Design the inner frame of a small folding quadcopter. It closes four arm pivots from above, carries the main circuit board and holds the canopy. Datum: its underside, z = 0; origin at the centre, sizes in mm.

- Pivots at (±16.8, ±19.5): 3.0 bosses rise to z = 0.5, each with a 1.1 pilot hole. The arms' tops are at z = -0.1.
- Each arm's eye has upright ridges with 55° flanks, 3.45 from the pivot, from z = -3.7 to -2.8. One lies opposite the bar for the open position, others for the folded one. Open bars point 22° toward their own end. The bars are 4.6 wide and fold toward midships, the front ones (y < 0) by 96° and the rear ones by 112°.
- Hold each arm against 2 N, 15.3 from its pivot.
- Board below: 0.6 thick, 1.6 holes at (0, ±15.3), 1.3 holes at (4.5, ±15.3). Its edges are notched to x = ±8.8, 3.8 wide at y = -3, for the frame's hooks. A foam pad 5 x 5 x 3 sits on it at (0, 10.6) and needs backing.
- Canopy loops: inner faces at x = ±10.2, y = -3, windows 2.8 wide from z = -1.9 to -0.3. They must release under a firm pull.
- Propellers pass above z = 4.5.
- 300,000 yearly.

The frame needs springs at six places, so I mould them into one PA6 piece.

**Cheeks.** Each pivot gets a hollow 0.7 mm cheek with a socket that lands on the boss at z = 0.5. Screw force then goes into the boss and not the arm.

**Detents.** A leaf hangs behind each pivot, 3.4 mm wide and tapering from 1.5 to 1.0 mm, with a V groove for the ridge. It is moulded 0.25 mm into the ridge's place to take up play. The need is 2 x 15.3 = 31 N·mm; I estimate 40. Bending strain is about 1.5 x 1.25 x 0.45 / 4.8² = 3.7%, so it needs a cycling test.

**Canopy.** Two rails 0.8 mm thick spring inward behind hooks that catch 0.5 mm. A 25° ramp under each hook lets go under a pull.

**Board.** Two ribbed cross beams each carry a screw post and a locating peg. A small roof 3 mm above the board backs the foam.

The flat underside is the mould's parting face, and no slides are needed.

CAD program (CadQuery, mm):

```python
"""Frame. Its underside, z = 0 in the brief, lies at z = 21 here; x and y are the same."""

import math
import cadquery as cq

PIVOT_X, PIVOT_Y = 16.8, 19.5
SWEEP = 22  # an open arm points so far toward its own end of the body
CORNERS = {
    "front left": (1, -1),
    "front right": (-1, -1),
    "rear left": (1, 1),
    "rear right": (-1, 1),
}
WALL = 0.7
DRAFT = 1
LOOP_X = 10.2
LOOP_Y = -3
HOOK_WIDTH, HOOK_Z, HOOK_CATCH, HOOK_RAMP = 2.4, 19.1, 0.5, 25  # the ramp lets go under a firm pull
CHEEK_RADIUS, CHEEK_SWEEP, CHEEK_FLARE = 4.5, 30, 4  # its flanks open by the flare toward the body
CHEEK_ROOT = 9.3
SEAM_Z = 21.0
CHEEK_TOP = 24.25
CHEEK_SLOPE, CHEEK_CROWN = 1.5, 16
UPPER_ROUND = 2.4
BOSS_D, BOSS_TOP = 3.0, 21.5
SLEEVE_D = 4.6
SCREW_D, PILOT_D, CLEAR_D = 1.4, 1.1, 1.6  # for 1.4 mm tapping screws
COUNTERBORE_D, SEAT_Z = 3.5, 22.8
MARK_D, MARK_OFFSET = 1.2, 4.2
RIDGE_RADIUS = 3.45
RIDGE_LAND = 0.5
DETENT_FLANK = 55
LEAF_FACE, LEAF_WIDTH, LEAF_TIP, LEAF_ROOT = 2.9, 3.4, 1.0, 1.5  # its distance from the pivot, and its thickness at both ends
LEAF_TIP_Z, LEAF_ROOT_Z, LEAF_PAD = 17.35, 23.0, 5.4  # it hangs from a pad under the cheek's roof
LEAF_PRELOAD = 0.25  # drawn so far into the ridge; the eye's play takes 0.1 of it
RAIL_X, RAIL_HEIGHT, RAIL_HALF = 10.1, 2.3, 12.5
BEAM_Y, BEAM_WIDTH, BEAM_THICK, BEAM_RIB = 15.3, 3.8, 0.9, 1.9
POST_D, POST_TOP = 3.0, 24.8
PEG_X = 4.5
PEG_D = 1.1
BOARD_THICK = 0.6
BARO_AT = (0, 10.6)
FOAM_SIZE = 5
FOAM_THICK = 3
PEGS = [(PEG_X, -BEAM_Y), (PEG_X, BEAM_Y)]


def tan(degrees):
    return math.tan(math.radians(degrees))


def polar(radius, degrees):
    angle = math.radians(degrees)
    return cq.Vector(radius * math.cos(angle), radius * math.sin(angle), 0)


def cheek_outline(inset, root, z):
    """Plan of the rear left shoulder: round about the pivot, and widening to the body at x = root."""
    pivot, radius = cq.Vector(PIVOT_X, PIVOT_Y, 0), CHEEK_RADIUS - inset
    outer_way, inner_way = CHEEK_SWEEP - CHEEK_FLARE, CHEEK_SWEEP + CHEEK_FLARE
    outer, inner = pivot + polar(radius, outer_way + 90), pivot + polar(radius, inner_way - 90)
    tip = pivot + polar(radius, CHEEK_SWEEP)
    return (
        cq.Workplane("XY", origin=(0, 0, z))
        .moveTo(inner.x, inner.y)
        .threePointArc((tip.x, tip.y), (outer.x, outer.y))
        .lineTo(root, outer.y - (outer.x - root) * tan(outer_way))
        .lineTo(root, inner.y - (inner.x - root) * tan(inner_way))
        .close()
    )


def at_corner(shape, side, end):
    """A rear left feature, mirrored to another corner."""
    shape = shape.mirror("YZ") if side < 0 else shape
    return shape.mirror("XZ") if end < 0 else shape


def cheek_top():
    normal = polar(tan(CHEEK_SLOPE), CHEEK_SWEEP) + cq.Vector(0, 0, 1)
    return cq.Plane((PIVOT_X, PIVOT_Y, CHEEK_TOP), polar(1, CHEEK_SWEEP - 90), normal)


def upper_cheek(inset=0.0, root=CHEEK_ROOT, skirt=0.0):
    """The rear left upper cheek as a solid: crowned across, falling toward its tip and well rounded."""
    crown = (
        cq.Workplane(cheek_top())
        .transformed(rotate=(90, 0, 0), offset=(0, 0, -CHEEK_CROWN))
        .cylinder(40, CHEEK_CROWN - inset)
    )
    return (
        cheek_outline(inset - skirt * tan(DRAFT), root, SEAM_Z - skirt)
        .extrude(6 + skirt, taper=DRAFT)
        .intersect(crown)
        .faces("%CYLINDER")
        .edges("not <X")
        .fillet(UPPER_ROUND - inset)
    )


def behind_pivot(z):
    """At the rear left pivot: x points away from the open arm, y toward the side that it folds to."""
    return cq.Plane((PIVOT_X, PIVOT_Y, z), polar(1, SWEEP + 180), (0, 0, 1))


def detent_leaf():
    """A tapered leaf that hangs behind the rear left pivot, with a V groove for the ridges of the arm's eye.

    On the folding side its face falls back, as a ramp for the ridge and to clear the folded bar.
    """
    half, seat, run = LEAF_WIDTH / 2, RIDGE_RADIUS - LEAF_PRELOAD, 1 / tan(DETENT_FLANK)
    mouth, floor = RIDGE_LAND / 2 + (seat - LEAF_FACE) * run, RIDGE_LAND / 2 - 0.08 * run
    sections = []
    for z, thick, grow in ((LEAF_TIP_Z, LEAF_TIP, 0), (LEAF_ROOT_Z + 0.1, LEAF_ROOT, 0.05)):
        face, side = LEAF_FACE - grow, half + grow
        section = cq.Workplane(behind_pivot(z)).polyline([
            (face + 0.2, -side), (face + thick, -side), (face + thick, side), (face + 0.4, side), (face, mouth + 0.3), (face, mouth - grow / 2),
            (seat + 0.08 - grow, floor - grow / 2), (seat + 0.08 - grow, grow / 2 - floor), (face, grow / 2 - mouth), (face, 0.4 - side),
        ]).close()
        sections.append(section.val())
    return cq.Workplane(obj=cq.Solid.makeLoft(sections, True))


def leaf_pad():
    """It stiffens the cheek's roof over the leaf, from the screw's sleeve to the root wall."""
    return cq.Workplane(behind_pivot(LEAF_ROOT_Z)).box(9, LEAF_PAD, 2, centered=(False, True, False))


def foam_roof():
    """A roof that stands out from the rear beam and holds the foam on the barometer."""
    edge, tip, low = BEAM_Y - BEAM_WIDTH / 2, BARO_AT[1] - FOAM_SIZE / 2, SEAM_Z + FOAM_THICK
    return (
        cq.Workplane("YZ", origin=(-FOAM_SIZE / 2, 0, 0))
        .polyline([
            (edge, SEAM_Z), (BEAM_Y, SEAM_Z), (BEAM_Y, SEAM_Z + BEAM_THICK), (edge + WALL, SEAM_Z + BEAM_THICK),
            (edge + WALL - 0.05, low + WALL), (tip, low + WALL), (tip, low), (edge - 0.05, low),
        ])
        .close()
        .extrude(FOAM_SIZE)
    )


sleeve = cq.Solid.makeCone(SLEEVE_D / 2, SLEEVE_D / 2 + 4 * tan(DRAFT), 4, pnt=cq.Vector(PIVOT_X, PIVOT_Y, SEAM_Z))
hollow = upper_cheek(WALL, CHEEK_ROOT + WALL, 0.5).cut(sleeve).cut(leaf_pad())

# Socket for the end of the boss, screw hole and counterbore
socket, bore = BOSS_D / 2 + 0.1, COUNTERBORE_D / 2
screw_hole = (
    cq.Workplane("XZ", origin=(PIVOT_X, PIVOT_Y, 0))
    .polyline([
        (0, SEAM_Z), (socket + 0.15, SEAM_Z), (socket, SEAM_Z + 0.15), (socket, BOSS_TOP), (CLEAR_D / 2, BOSS_TOP),
        (CLEAR_D / 2, SEAT_Z), (bore - 0.1, SEAT_Z), (bore + 0.2, CHEEK_TOP + 1), (0, CHEEK_TOP + 1),
    ])
    .close()
    .revolve(360, (0, 0, 0), (0, 1, 0))
)
# The small round dimple inboard of the screw
mark_at = cq.Vector(PIVOT_X, PIVOT_Y, CHEEK_TOP + MARK_OFFSET * tan(CHEEK_SLOPE) - 0.15) - polar(MARK_OFFSET, CHEEK_SWEEP)
mark = cq.Workplane("XY", origin=mark_at.toTuple()).circle(MARK_D / 2).extrude(1)
cheek = upper_cheek().cut(hollow).union(detent_leaf()).cut(screw_hole).cut(mark)

# Two cross beams, with a post for each board screw and two pegs for the board
beams = [(0, -BEAM_Y), (0, BEAM_Y)]
ribs = (
    cq.Workplane("XY", origin=(0, 0, SEAM_Z + BEAM_THICK))
    .pushPoints(beams)
    .rect(2 * CHEEK_ROOT + WALL, WALL + 0.1)
    .extrude(BEAM_RIB, taper=DRAFT)
)
frame = (
    cq.Workplane("XY", origin=(0, 0, SEAM_Z))
    .pushPoints(beams)
    .rect(2 * CHEEK_ROOT + WALL, BEAM_WIDTH)
    .extrude(BEAM_THICK)
    .union(ribs)
    .union(foam_roof())
)
for x, y in beams:
    foot = cq.Vector(x, y, SEAM_Z)
    frame = (
        frame.union(cq.Solid.makeCone(POST_D / 2 + 0.1, POST_D / 2, POST_TOP - SEAM_Z, pnt=foot))
        .cut(cq.Solid.makeCylinder(PILOT_D / 2, POST_TOP - SEAM_Z, pnt=foot))
        .cut(cq.Solid.makeCone(SCREW_D / 2 + 0.1, PILOT_D / 2, 0.25, pnt=foot))
    )
for x, y in PEGS:
    frame = frame.union(cq.Solid.makeCone(PEG_D / 2 - 0.1, PEG_D / 2, BOARD_THICK, pnt=cq.Vector(x, y, SEAM_Z - BOARD_THICK)))
for side, end in CORNERS.values():
    frame = frame.union(at_corner(cheek, side, end))

# Two rails; each springs inward to let its hook into a loop of the canopy
heel, tip, nib = HOOK_Z - (LOOP_X - RAIL_X) * tan(HOOK_RAMP), LOOP_X + HOOK_CATCH, HOOK_Z + HOOK_CATCH * tan(HOOK_RAMP)
hook = (
    cq.Workplane("XZ", origin=(0, LOOP_Y + HOOK_WIDTH / 2, 0))
    .polyline([
        (RAIL_X - 0.8, SEAM_Z), (RAIL_X - 0.75, heel), (RAIL_X, heel), (tip, nib), (tip, nib + 0.15), (RAIL_X, nib + 1.1), (RAIL_X, SEAM_Z),
    ])
    .close()
    .extrude(HOOK_WIDTH)
)
rail_end = upper_cheek(WALL / 2, CHEEK_ROOT - 1, 0.5)
rail = (
    cq.Workplane("XY", origin=(0, 0, SEAM_Z))
    .center(RAIL_X - 0.4, 0)
    .rect(0.8, 2 * RAIL_HALF)
    .extrude(RAIL_HEIGHT, taper=DRAFT)
    .cut(at_corner(rail_end, 1, -1))
    .cut(rail_end)
    .union(hook)
)
frame = frame.union(rail).union(at_corner(rail, -1, 1))

result = frame
```
